The rear of two plates that frame a switch's spring toggle, this one sits in a housing well that narrows to 112.55 x 188.55 mm, on four M6 studs at (±48, ±84) from the well's centre. It holds a shaft bush of 18 mm at (0, 30), turning pivots of 8 mm at (0, -86) and 6 mm at (0, 88), and four pillars at (±42, ±62) whose 8 mm ends are 3.5 mm long and are clamped by screws and washers; an 8 mm crank pin passes through on a 54 mm radius about the shaft and must stop 28° left and 32° right of straight down, and a 4 mm pin slides 26 mm to the right from (-43, 9.5), with 6 mm overrun each way. Of the spring's 1950 N between shaft and lower pivot it takes 55 %, 1070 N, and the crank pin rests on its stop with 770 x 40 / 54 = 570 N; yearly need, 2,000.

One flat plate can hold every axis of the toggle and stop it too. It is laser cut from 4 mm S355, with the bush seat and the pivot and pillar holes reamed afterwards, because they set how freely the mechanism turns. Zinc protects the rest.

The outline, 112 x 188 mm, fits the well with just under 0.3 mm at each side, so the well locates the mechanism and the studs only hold it. At 4 mm the plate is 0.5 mm thicker than the pillar ends are long, so the washers clamp the plate and not the pillar.

The crank pin runs in a curved slot 8.6 mm wide, whose ends are the two stops. A straight slot, 44 x 6 mm, gives the small pin its travel and both overruns with 1 mm to spare at each end.

The lower pivot is near the edge, with 3.95 mm of steel below its hole. The spring pushes that way: 1070 / (2 x 3.95 x 4) = 34 MPa in shear, which S355 carries easily.

CAD program (CadQuery, mm):

```python
"""Back plate."""

import math
import cadquery as cq

STROKE, OVERRUN = 26, 6  # overrun: the most that a hot buffer gives at the end of a throw
TIE_X = 48
TIE_Z = 84
STUD_HOLE = 7
SHAFT_Z = 30
ON_ANGLE = -28
OFF_ANGLE = 32
CRANK = 54
PIVOT_Z = -86
PIN_D = 8
THROW = OFF_ANGLE - ON_ANGLE
PLATE_W = 112
PLATE_H = 188
PLATE_T = 4
PILLAR_X = 42
PILLAR_Z = 62
BUSH_D = 18
RUN = 0.1
RETURN_Z = 88
RETURN_PIN = 6
SLOT_PLAY = 0.3
AUX_PIN, AUX_AT = 4, (-43, 9.5)  # follows the contacts, and works the lever of an add-on auxiliary switch


def corners(x, y):
    return [(i * x, j * y) for i in (-1, 1) for j in (-1, 1)]


TIES = corners(TIE_X, TIE_Z)
PILLARS = corners(PILLAR_X, PILLAR_Z)


def pin_slot(start, angle):
    """The arc in which the knee pin swings through angle, from end to end; start counts from below the shaft."""
    short = SLOT_PLAY / CRANK
    first = math.radians(start - 90) + short
    last = math.radians(start - 90 + angle) - short
    middle = (first + last) / 2
    r = PIN_D / 2 + SLOT_PLAY

    def at(radius, a, along=0):
        return (
            radius * math.cos(a) - along * math.sin(a),
            radius * math.sin(a) + along * math.cos(a),
        )

    return (
        cq.Workplane("XY", origin=(0, SHAFT_Z, 0))
        .moveTo(*at(CRANK + r, first))
        .threePointArc(at(CRANK + r, middle), at(CRANK + r, last))
        .threePointArc(at(CRANK, last, r), at(CRANK - r, last))
        .threePointArc(at(CRANK - r, middle), at(CRANK - r, first))
        .threePointArc(at(CRANK, first, -r), at(CRANK + r, first))
        .close()
        .extrude(PLATE_T)
    )


def frame_plate():
    return (
        cq.Workplane("XY")
        .box(PLATE_W, PLATE_H, PLATE_T, centered=(True, True, False))
        .edges("|Z")
        .fillet(6)
        .faces(">Z")
        .workplane(origin=(0, 0, 0))
        .pushPoints([(0, SHAFT_Z)])
        .hole(BUSH_D)
        .pushPoints([(0, PIVOT_Z), *PILLARS])
        .hole(PIN_D + RUN)
        .pushPoints([(0, RETURN_Z)])
        .hole(RETURN_PIN + RUN)
    )


plate = (
    frame_plate()
    .cut(pin_slot(ON_ANGLE, THROW))  # its ends stop the toggle
    .faces(">Z")
    .workplane(origin=(0, 0, 0))
    .pushPoints([(AUX_AT[0] + STROKE / 2, AUX_AT[1])])
    .slot2D(STROKE + 2 * OVERRUN + AUX_PIN + 2, AUX_PIN + 2)
    .cutThruAll()
    .pushPoints(TIES)
    .hole(STUD_HOLE)
)

result = plate
```
